In the short-circuit trip of a miniature circuit breaker, this part guides a steel plunger, 4.3 mm thick and 9.5 mm long, inside a coil of 6.7 mm bore, and holds the core that attracts it. Measured down from the underside of the upper yoke arm, the core has a collar 6.2 mm wide to 0.8 mm, then a body of 4.73 mm to 4.1 mm; the plunger rests with its lower end at 16.8 mm and rises 3.2 mm; the lower arm, with a 6.5 mm hole, lies from 15.8 to 16.7 mm, and a case ledge at 17.85 mm. Loaded from the top with plunger and core, it is pushed up through the lower arm's hole, and it must stand -25 to 55 °C plus about 100 K of brief heating in the coil after a fault, at 200,000 a year.

The wall of this tube lies in the magnetic path between the lower yoke arm and the plunger, so it has to be thin. At 6.4 mm outside it passes the 6.5 mm hole and leaves a wall of 0.85 to 0.97 mm. PBT-GF30 V0 is stiff enough at that thickness, insulates, and resists fire beside a hot coil.

The bore is 4.70 mm at the top, where the 4.73 mm core presses in. Below, it tapers to 4.46 mm, which lets the mould's core pin out and still leaves the plunger 0.16 mm of play. A 1 mm floor stops the plunger, and a 1.5 mm hole in it lets air pass as the plunger moves.

A 7.6 mm flange at the foot can't enter the arm's hole. It sits just above the case ledge, so the tube's top keeps the core's collar up against the yoke.

The mould parts in a plane through the axis, so the outside needs no draft and stays 6.4 mm all the way up.

CAD program (FreeCAD, mm):

```python
"""Bobbin."""

import FreeCAD as App
import Part
from FreeCAD import Vector

PLAY = 0.1
THIN = 0.91
YOKE = [(-31.1, -3.45), (-41.3, -3.45), (-41.3, -20.15), (-31.1, -20.15)], THIN, 10, 0.5
CORE_Y = YOKE[0][0][1] - THIN / 2
CORE_L = 4.1
CORE_COLLAR = 0.8
AIR_GAP = 3.2
PLUNGER_L = 9.5
BOBBIN_D = 6.4


def revolved(*corners):
    points = [Vector(x, 0, z) for x, z in corners]
    profile = Part.Face(Part.makePolygon(points + points[:1]))
    return profile.revolve(Vector(0, 0, 0), Vector(0, 0, 1), 360)


BOBBIN_FLOOR = -CORE_L - AIR_GAP - PLUNGER_L
BOBBIN_BORE = [(2.35, -CORE_COLLAR), (2.35, -CORE_L), (2.23, BOBBIN_FLOOR), (0.75, BOBBIN_FLOOR), (0.75, BOBBIN_FLOOR - 1)]  # vented under the plunger

flange = YOKE[0][-1][1] - THIN / 2 - CORE_Y - PLAY

result = revolved(*BOBBIN_BORE, (3.8, BOBBIN_FLOOR - 1), (3.8, flange), (BOBBIN_D / 2, flange), (BOBBIN_D / 2, -CORE_COLLAR))
Part.show(result)
```
